Tub of the right-hand pod round an excavator pedal drive. 100 a year. Datum, mm: x from the base's free end, y to the front, z from the floor.

- Base: top at z 10, 180 long, 60 wide; 4 mm dowels at (83, 0), (167, 0); M4 screws at (83, ±19), (129, ±15), (167, ±15).
- The drive's foot, x 90 to 117.5 and 48 wide, stands on the base through the tub. Above it the drive keeps within 33 of the output's axis; beyond x 117.5 it keeps within 32, beyond x 168.5 within 21, and it ends at x 185.5. Its board, 60 wide at x 120 to 188, goes in from above.
- Output housing: 52 across, axis at y 0, z 56; 3 mm O-ring on a 48 groove at x 72.2.
- Lid: meets the tub at z 56, rising at 25 degrees behind y -39. M4 threads at (84, 37), (182, 37), (80, -38), (186, -38), screws from below.
- Connector, facing rear: centre (173, -57.5, 37.5), flange 30.2 square, barrel 19, M3 screws at 23 pitch.

A 1,000 N foot may stand on the lid. Hose jets outside; air inside warms and cools. Stay within x 62 to 220.

A hundred a year don't pay for a mould, so I print the tub in PA12 powder and paint it. Printing also allows the recessed connector seat and inner gussets without slides.

Walls are 3 mm. The sole is 5 mm, with a seat 2 mm deep that squeezes a 3 mm foam gasket by a third. Its screw holes take 8 mm metal spacers, since nylon would creep under the heads. One dowel hole is round and the other a slot, so the sole isn't forced.

The collar's 52.6 mm bore leaves 2.3 mm for the O-ring, a squeeze of 23%. A groove 3.8 x 2.1 mm along the seam takes a 3 mm sponge cord, and a lip 2 mm high locates the lid.

Four 13 mm posts take brass sleeves for the lid screws. Gussets carry part of a foot's load from the walls to the sole. A 3 mm hole under the rear overhang is for a membrane vent.

The model, in build123d:

```python
"""Lower shell right. It is drawn as the left one, with y to the rear; the mirroring at the end turns y to the front."""

import functools
import math
from build123d import *

AXIS_Z = 56
CLEAR = {2.5: 2.9, 3: 3.4, 4: 4.5, 5: 5.5}
PLATE_W = 60
PLATE_T = 10
PLATE_R = 3
DOWEL_D = 4
FLOOR_X0, FLOOR_X1 = 83, 167
FLOOR_DOWELS = [(FLOOR_X0, 0), (FLOOR_X1, 0)]  # they centre the shell's collar on the drive
FLOOR_SCREWS = [(FLOOR_X0, -19), (FLOOR_X0, 19)]  # M4
CARRIER_SCREWS = [(x, y) for x in (129, FLOOR_X1) for y in (-15, 15)]  # M4
POD_X0, POD_X1 = 68, 198
POD_MID = (POD_X0 + POD_X1) / 2
ARCH_Y, ARCH_Z, ARCH_R = 35, -17.5, 125
ARCH_FRONT, ARCH_REAR = -45, 6.3  # degrees from upright
TOE, HEEL, SHOULDER = (-40, PLATE_T), (54.5, PLATE_T), (75.5, 73)
FRONT_BULGE, REAR_BULGE, BACK_BULGE = (-52.8, 41), (66.5, 38), (64.5, 92)
CORNER_R = (9, 13, 9, 5, 7)  # toe, heel, shoulder, ridge, brow
BEVEL_L, BEVEL_IN = 5, 3.5
FIELD_IN, FIELD_DEEP = 6.5, 0.6
BOSS_X, BOSS_R, FLARE_MID, FLARE_FOOT = 64, 31.5, (67, 34), (69, 39)  # round the output, (x, radius)
SEAM_KINK, SEAM_SLOPE = 39, 25  # level at the axis up to this y, then rising
REVEAL = 0.8  # the shadow line along the seam
TREAD_LEAN = -19.5
TREAD_T = 4.5
SCOOP_IN, SCOOP_SLOPE, SCOOP_DEEP = 46.5, 3, 2
SCOOP_ENDS = [((46.5, -7.3), (60, -2)), ((46.5, -33), (60, -37.2))]
WALL, ARCH_WALL = 3, 7.5
RIM_X, RIM_FRONT, RIM_REAR, RIM_R, RIM_H = 7.2, -47.2, 67.5, 6, 5  # inner edge of the flange at the seam
LIP_T, LIP_H, PRINT_PLAY = 1.4, 2, 0.3
CORD_X = 4.2
CORD_FRONT = -50.2
CORD_REAR = 70.5
CORD_BEND = 9
CORD_GROOVE_W, CORD_GROOVE_DEEP = 3.8, 2.1  # squeezes the cord 30%
COLLAR_L, COLLAR_BORE = 11.5, 52.6  # round the bearing housing; squeezes its O-ring 23%
FRONT_POST, REAR_POST = (49, -37), (53, 38)  # (distance from the pod's middle, y); the rear ones join the seam's flange, clear of the solder cups
POSTS = [(POD_MID + way * u, y) for way in (-1, 1) for u, y in (FRONT_POST, REAR_POST)]
POST_D, POST_BORE, POST_GRIP = 13, 9.4, 8
LIMITER_D = 6.5
RIB_T = 3
GUSSET_XS, GUSSET_FRONT, GUSSET_REAR = (100, 136), -36, 44
SPACER_D = 8
SPACER_L = 5
FLOOR_Z = PLATE_T + SPACER_L
FLOOR_DOWEL_PLAY = 0.2
VENT_AT = (118, 40)
VENT_HOLE = 3
VENT_D = 12.7
GASKET_X0 = 75
GASKET_X1 = 177
GASKET_W = 56
GASKET_SEAT = 2
PORT_X, PORT_Y, PORT_Z, PORT_W = 173, 57.5, 37.5, 32
FLANGE_PITCH = 23
PORT_HOLE = 19.6
FOOT_X0 = 90
WALL_X1 = 117.5
FOOT_W = 48
DOWEL_SLOT_TRAVEL = 1
BASE = (Align.CENTER, Align.CENTER, Align.MIN)


def arch(angle, r=ARCH_R):
    """(y, z) on the arched top."""
    return ARCH_Y + r * math.sin(math.radians(angle)), ARCH_Z + r * math.cos(math.radians(angle))


def under_arch(depth):
    """All that lies deeper than this under the arch."""
    return Solid.make_cylinder(ARCH_R - depth, POD_X1, Plane((POD_X0 / 2, ARCH_Y, ARCH_Z), x_dir=(0, 0, -1), z_dir=(1, 0, 0)))


def about_axis(x):
    """The plane across the output axis at x: its x points to the rear, its y up."""
    return Plane((x, 0, AXIS_Z), x_dir=(0, 1, 0), z_dir=(1, 0, 0))


def seam_line(over, front=-100, rear=100):
    """(y, z) at the front, the kink and the rear, at this distance over the parting of the shells."""
    kink, level = SEAM_KINK - over * math.tan(math.radians(SEAM_SLOPE / 2)), AXIS_Z + over
    return [(front, level), (kink, level), (rear, level + (rear - kink) * math.tan(math.radians(SEAM_SLOPE)))]


def seam_band(low, high):
    """The layer between two distances over the parting of the shells."""
    with BuildPart(mode=Mode.PRIVATE) as band:
        with BuildSketch(Plane.YZ):
            Polygon(*seam_line(low), *seam_line(high)[::-1], align=None)
        extrude(amount=POD_X1 + 10)
    return band.part


def plan(end, front, rear, radius, grow=0.0):
    """An upright prism on a rounded rectangle that keeps its distance from both ends of the pod."""
    with BuildPart(mode=Mode.PRIVATE) as prism:
        with BuildSketch():
            with Locations((POD_MID, (front + rear) / 2)):
                RectangleRounded(POD_X1 - POD_X0 - 2 * (end - grow), rear - front + 2 * grow, radius + grow)
        extrude(amount=2 * AXIS_Z)
    return prism.part


PORT = Plane((PORT_X, PORT_Y, PORT_Z), x_dir=(1, 0, 0), z_dir=(0, 1, 0))  # floor of the connector's recess


@functools.cache
def profile(inset=0.0):
    """The pod's section: flat sole, leaning rear wall, back slope, long arch and bulging front."""
    ridge, brow = arch(ARCH_REAR), arch(ARCH_FRONT)
    with BuildSketch(mode=Mode.PRIVATE) as section:
        with BuildLine():
            Line(TOE, HEEL)
            ThreePointArc(HEEL, REAR_BULGE, SHOULDER)
            ThreePointArc(SHOULDER, BACK_BULGE, ridge)
            ThreePointArc(ridge, arch(TREAD_LEAN), brow)
            ThreePointArc(brow, FRONT_BULGE, TOE)
        make_face()
        if inset:
            offset(amount=-inset, kind=Kind.INTERSECTION)
        for corner, radius in zip((TOE, HEEL, SHOULDER, ridge, brow), CORNER_R):
            fillet(section.vertices().sort_by_distance((*corner, 0))[0], max(radius - inset, 1.5))
    return section.sketch


def hull(inset, end, bevel_l, bevel_in):
    """The section drawn along the pod, with a bevel round each end."""
    rows = [(POD_X0 + end, inset + bevel_in), (POD_X0 + end + bevel_l, inset), (POD_X1 - end - bevel_l, inset), (POD_X1 - end, inset + bevel_in)]
    return Solid.make_loft([(Plane.YZ.offset(x) * profile(i)).faces()[0].outer_wire() for x, i in rows], ruled=True)


def scoop():
    """A hollow in the lid's top, at the end away from the output; its walls slope."""
    with BuildPart(mode=Mode.PRIVATE) as hollow:
        with BuildSketch(Plane((POD_MID, *arch(0)), x_dir=(1, 0, 0), z_dir=(0, -1, 0))):
            Polygon((SCOOP_IN - SCOOP_SLOPE, SCOOP_DEEP), (SCOOP_IN + SCOOP_SLOPE, -SCOOP_DEEP), (POD_X1 - POD_MID, -SCOOP_DEEP), (POD_X1 - POD_MID, SCOOP_DEEP), align=None)
        revolve(axis=Axis((0, ARCH_Y, ARCH_Z), (1, 0, 0)), revolution_arc=-ARCH_FRONT)
        for (inner, outer), way in zip(SCOOP_ENDS, (-1, 1)):
            a, b = (Vector(POD_MID + u, *arch(angle)) for u, angle in (inner, outer))
            foot = Vector(a.X, *arch(inner[1] + way * math.degrees(1.5 * SCOOP_SLOPE / ARCH_R), ARCH_R - SCOOP_DEEP))
            split(bisect_by=Plane(a, z_dir=(b - a).cross(foot - a) * way), keep=Keep.TOP)
    return hollow.part


@functools.cache
def skin():
    """The left pod's outer shape, as one solid."""
    with BuildPart(mode=Mode.PRIVATE) as pod:
        add(hull(0, 0, BEVEL_L, BEVEL_IN))
        for x, way in ((POD_X0, 1), (POD_X1, -1)):
            extrude(Plane.YZ.offset(x) * profile(FIELD_IN), amount=FIELD_DEEP, dir=(way, 0, 0), mode=Mode.SUBTRACT)
        with BuildSketch(Plane.XY.offset(AXIS_Z)):
            with BuildLine():
                ThreePointArc((BOSS_X, BOSS_R), FLARE_MID, FLARE_FOOT)
                Polyline(FLARE_FOOT, (FLARE_FOOT[0], 0), (BOSS_X, 0), (BOSS_X, BOSS_R))
            make_face()
        revolve(axis=Axis((0, 0, AXIS_Z), (1, 0, 0)))
        add(scoop(), mode=Mode.SUBTRACT)
        add(scoop().mirror(Plane.YZ.offset(POD_MID)), mode=Mode.SUBTRACT)
    return pod.part


@functools.cache
def room():
    """The room within the walls"""
    return hull(WALL, FIELD_DEEP + WALL, WALL, BEVEL_IN - 1) & under_arch(ARCH_WALL)


def filler():
    """Bosses and ribs end in the middle of the wall"""
    return hull(WALL / 2, WALL, WALL, BEVEL_IN - 1) & under_arch(TREAD_T + 1)


@functools.cache
def casing():
    """Both shells before they are parted: the hollow skin with its seam flange and the collar for the bearing housing."""
    with BuildPart(mode=Mode.PRIVATE) as hollow:
        add(room())
        add(seam_band(-RIM_H, RIM_H) - plan(RIM_X, RIM_FRONT, RIM_REAR, RIM_R), mode=Mode.SUBTRACT)
        with Locations(about_axis(BOSS_X)):
            Cylinder(BOSS_R, COLLAR_L, align=BASE, mode=Mode.SUBTRACT)
    with BuildPart(mode=Mode.PRIVATE) as shell:
        add(skin())
        add(hollow.part, mode=Mode.SUBTRACT)
    return shell.part


def housing_way():
    return Solid.make_cylinder(COLLAR_BORE / 2, 2 * COLLAR_L, about_axis(BOSS_X - 1))


@functools.cache
def make_lower_shell_left():
    with BuildPart() as inner:
        with Locations(*[(x, y, 0) for x, y in POSTS]):
            Cylinder(POST_D / 2, AXIS_Z, align=BASE)
        with Locations((POD_MID, 0, 0)):
            Box(POD_X1 - POD_X0, PLATE_W + WALL, FLOOR_Z, align=BASE)
        with Locations(VENT_AT):
            Cylinder(VENT_D / 2 + 1, FLOOR_Z, align=BASE)
        with Locations(PORT * Pos(WALL, 0, -WALL)):
            Box(PORT_W + 4 * WALL, PORT_W + 2 * WALL, PORT_W, align=BASE)
        for y, side in ((GUSSET_FRONT, Align.MAX), (GUSSET_REAR, Align.MIN)):
            with Locations(*[(x, y, 0) for x in GUSSET_XS]):
                Box(RIB_T, PLATE_W, AXIS_Z - RIM_H / 2, align=(Align.CENTER, side, Align.MIN))  # gussets carry a foot from the walls to the sole
        add(filler(), mode=Mode.INTERSECT)
    with BuildPart() as lip:  # locates the upper shell; it leaves room for the collar, the rear posts, and the board to go in
        rim = (RIM_X, RIM_FRONT, RIM_REAR, RIM_R)
        add((plan(*rim, -PRINT_PLAY) - plan(*rim, -PRINT_PLAY - LIP_T)) & seam_band(-1, LIP_H))
        add((plan(*rim, 1) - plan(*rim, -PRINT_PLAY - LIP_T)) & seam_band(1 - RIM_H, 0))
        Box(2 * POD_X1, 2 * (BOSS_R + 1), 2 * AXIS_Z, align=BASE, mode=Mode.SUBTRACT)
        with Locations((0, REAR_POST[1], 0)):
            Box(2 * POD_X1, POST_D + 2 * PRINT_PLAY, 2 * AXIS_Z, align=BASE, mode=Mode.SUBTRACT)
    with BuildPart() as shell:
        add(casing())
        add(seam_band(-2 * AXIS_Z, 0), mode=Mode.INTERSECT)
        add(inner.part)
        add(lip.part)
        # Groove for the seam cord
        cord = (CORD_X, CORD_FRONT, CORD_REAR, CORD_BEND)
        add((plan(*cord, CORD_GROOVE_W / 2) - plan(*cord, -CORD_GROOVE_W / 2)) & seam_band(-CORD_GROOVE_DEEP, 1), mode=Mode.SUBTRACT)
        add(reveal(), mode=Mode.SUBTRACT)
        add(housing_way(), mode=Mode.SUBTRACT)
        with BuildSketch(PORT):
            RectangleRounded(PORT_W, PORT_W, WALL)
        extrude(amount=PORT_W, mode=Mode.SUBTRACT)
        extrude(PORT * port_holes(), amount=-WALL, mode=Mode.SUBTRACT)
        # Gasket seat, window for the bracket, and holes for the spacers, the dowels and the vent in the sole
        with BuildSketch(Plane.XY.offset(PLATE_T)):
            add(gasket_edge(PRINT_PLAY))
        extrude(amount=GASKET_SEAT, mode=Mode.SUBTRACT)
        extrude(sole_holes(), amount=FLOOR_Z, mode=Mode.SUBTRACT)
        with Locations(VENT_AT):
            Cylinder(VENT_HOLE / 2, FLOOR_Z, align=BASE, mode=Mode.SUBTRACT)
        with Locations(*[(x, y, 0) for x, y in POSTS]):
            Cylinder(POST_BORE / 2, AXIS_Z - POST_GRIP, align=BASE, mode=Mode.SUBTRACT)
            Cylinder((LIMITER_D + PRINT_PLAY) / 2, AXIS_Z, align=BASE, mode=Mode.SUBTRACT)  # with room for the epoxy
    return shell.part


def reveal():
    """The shadow line at the seam; it runs out in the sunk fields."""
    with BuildPart(mode=Mode.PRIVATE) as line:
        add(seam_band(-REVEAL, 1))
        add(hull(REVEAL, FIELD_DEEP / 2, BEVEL_L, BEVEL_IN), mode=Mode.SUBTRACT)
        with Locations(about_axis(0)):
            Cylinder(FLARE_FOOT[1], POD_MID, align=BASE, mode=Mode.SUBTRACT)
    return line.part


def gasket_edge(grow=0.0):
    with BuildSketch(mode=Mode.PRIVATE) as edge:
        with Locations(((GASKET_X0 + GASKET_X1) / 2, 0)):
            RectangleRounded(GASKET_X1 - GASKET_X0 + 2 * grow, GASKET_W + 2 * grow, PLATE_R + grow)
    return edge.sketch


def sole_holes():
    with BuildSketch(mode=Mode.PRIVATE) as holes:
        with Locations(((FOOT_X0 + WALL_X1) / 2, 0)):
            RectangleRounded(WALL_X1 - FOOT_X0 + 1, FOOT_W + 1, 0.5)
        with Locations(*FLOOR_SCREWS, *CARRIER_SCREWS):
            Circle(SPACER_D / 2 + PRINT_PLAY)
        with Locations(FLOOR_DOWELS[0]):
            Circle((DOWEL_D + FLOOR_DOWEL_PLAY) / 2)
        with Locations(FLOOR_DOWELS[1]):
            SlotCenterToCenter(DOWEL_SLOT_TRAVEL, DOWEL_D + FLOOR_DOWEL_PLAY)
    return holes.sketch


def port_holes(screw=CLEAR[3]):
    with BuildSketch(mode=Mode.PRIVATE) as holes:
        Circle(PORT_HOLE / 2)
        with GridLocations(FLANGE_PITCH, FLANGE_PITCH, 2, 2):
            Circle(screw / 2)
    return holes.sketch


with BuildPart() as shell:
    add(make_lower_shell_left())
    mirror(about=Plane.XZ, mode=Mode.REPLACE)

result = shell.part
```
